- Upper and lower key of a vertical row of three on an energy meter; one part serves both places, turned half round.
- Datum: the switch's axis, and the back of the cover's 2.5 mm wall.
- Cover opening: 12.2 mm wide, with a round end 6.1 mm from the axis. On the other side the middle key begins at 5.5 mm.
- Beside the opening are guide notches, 13.6 mm across and 1.5 mm wide. Opening and notches run on for 2.5 mm behind the wall, where a pocket of 15.4 x 5 mm widens them.
- A 0.5 mm rubber membrane, 2.5 mm behind the wall, returns the key and keeps dust out. It has a 2 mm hole on the axis.
- Switch: top 4 mm behind the wall, 0.3 mm travel, 2.5 N. It mustn't be loaded at rest.
- A door's face lies 8.5 mm in front of the datum; fingers must find the key above it.
- Thumb press up to 100 N. Mains-live electronics behind.
- 100,000 a year.

Flame-retardant polycarbonate insulates the finger from the live side, and moulding forms cap, guides and stem in one piece.

- **Cap:** 12 x 11 mm with a 6 mm round end, 0.1 mm inside the opening and 0.5 mm from the middle key. It stands 1 mm proud of the door.
- **Hollow:** 1.4 mm side walls and a 1.8 mm top, as a solid cap 11 mm high would sink and cool slowly.
- **Ears:** 15 x 4.6 mm and 1.5 mm thick. They stop against the wall's back, so the key can't come out forward.
- **Ribs:** 13.4 mm across, 0.1 mm clear in each notch, to keep the tall cap from tilting.
- **Stem:** 2.4 mm thick, gripped by the membrane's 2 mm hole. It ends 0.5 mm short of the switch. At 100 N it carries 100 / 4.4 = 23 MPa, well within polycarbonate's strength. The switch is the key's only stop and takes the whole 100 N, where ordinary tactile switches stand 30 to 50 N. A fixed stop would have to catch the key within the switch's 0.3 mm travel, which the tolerances of cover, board and switch use up. So the board's designer is asked for switches of 6 x 6 mm, 5 mm high, with the same travel and 2.5 N, but rated for at least 100 N on the plunger. The base's designer is asked for a rib behind the row, 3 mm thick and 24 mm long, which props the board between the switches' leads, 6.5 mm apart. The meter has neither yet, and the key mustn't be made before both are settled. Should a switch break all the same, the stem lands on the propped board after at most 0.5 + 5 = 5.5 mm, and the cap, which reaches 7 mm out of the wall, still fills the opening.
- **Shoulder:** a 4 mm long foot stretches the membrane by 0.2 mm, which holds the ears against the wall.

Stem and ears are centred on the axis, so the half turn works.

The part in FreeCAD (millimetres):

```python
"""End button. The origin is on the switch's axis at the back of the ears, 1.5 mm behind the back of the cover's wall; z points to the finger."""

import math

import FreeCAD as App
import Part
from FreeCAD import Vector

FRONT = 75
WALL = 2.5
DRAFT = 1
RIB_DRAFT = 0.5
SEAT = 69
OVAL_L = 31
KEY_W = 12
KEY_H = 8
KEY_GAP = 0.5
KEY_PITCH = 9.5
KEY_EARS, KEY_FLANGE, KEY_SHOULDER, STEM_D, STEM_L = (15, 4.6), 1.5, 1, 2.4, 2
KEY_RIBS = (13.4, 1.3)
KEY_PLAY = 0.5
KEY_Z = SEAT - WALL - KEY_FLANGE


def span(x0, x1, y0, y1, z):
    """A rectangle by its edges."""
    return Part.makePolygon([
        Vector(x0, y0, z), Vector(x1, y0, z), Vector(x1, y1, z), Vector(x0, y1, z), Vector(x0, y0, z),
    ])


def pad(x0, x1, y0, y1, z0, z1, taper=DRAFT):
    """A drafted pad or pocket."""
    d = abs(z1 - z0) * math.tan(math.radians(taper))
    return Part.makeLoft([span(x0, x1, y0, y1, z0), span(x0 + d, x1 - d, y0 + d, y1 - d, z1)], True, True)


def post(d, z0, z1, taper=RIB_DRAFT):
    """A drafted round boss."""
    length = abs(z1 - z0)
    end = d / 2 - length * math.tan(math.radians(taper))
    return Part.makeCone(d / 2, end, length, Vector(0, 0, z0), Vector(0, 0, 1 if z1 > z0 else -1))


def key(inset, length):
    """The drafted key: a half round with a straight-sided end, inset all round."""
    d = length * math.tan(math.radians(RIB_DRAFT))
    r = KEY_W / 2 - inset
    y = KEY_H / 2 + KEY_GAP - KEY_PITCH + inset
    half_round = Part.makeCone(r, r - d, length, Vector(0, 0, 0), Vector(0, 0, 1), 180)
    straight = Part.makeLoft([span(-r, r, y, 0, 0), span(-r + d, r - d, y + d, 0, length)], True, True)
    return half_round.fuse(straight).removeSplitter()


top = FRONT + 1
height = top - KEY_Z

button = key(0, height)
button = button.makeFillet(0.6, [e for e in button.Edges if e.CenterOfMass.z > height - 0.01])

ears = Part.makeBox(*KEY_EARS, KEY_FLANGE, Vector(-KEY_EARS[0] / 2, -KEY_EARS[1] / 2, 0))
ribs = Part.makeBox(
    *KEY_RIBS, SEAT - KEY_Z + KEY_PLAY - KEY_FLANGE,
    Vector(-KEY_RIBS[0] / 2, -KEY_RIBS[1] / 2, KEY_FLANGE),
)
button = button.multiFuse([ears, ribs]).removeSplitter()

# Two pockets with a web between them, which thickens towards the top
web = pad(-0.65, 0.65, -OVAL_L / 2, OVAL_L / 2, 0, height - 1.8, -RIB_DRAFT)
hollow = key(1.4, height - 1.8).cut(web)
# All edges above the mouth, but not the seams where the flat sides run into the round at y = 0
hollow = hollow.makeFillet(
    0.7, [e for e in hollow.Edges if e.CenterOfMass.z > 1 and abs(e.CenterOfMass.y) > 0.01]
)
button = button.cut(hollow)

button = button.multiFuse([
    post(STEM_D + 0.3, height - 1, 0),
    pad(-0.65, 0.65, -2, 2, 0, -KEY_SHOULDER - 0.2),  # stretches the membrane by 0.2
    post(STEM_D, 0, -STEM_L),
]).removeSplitter()

result = button
Part.show(result)
```
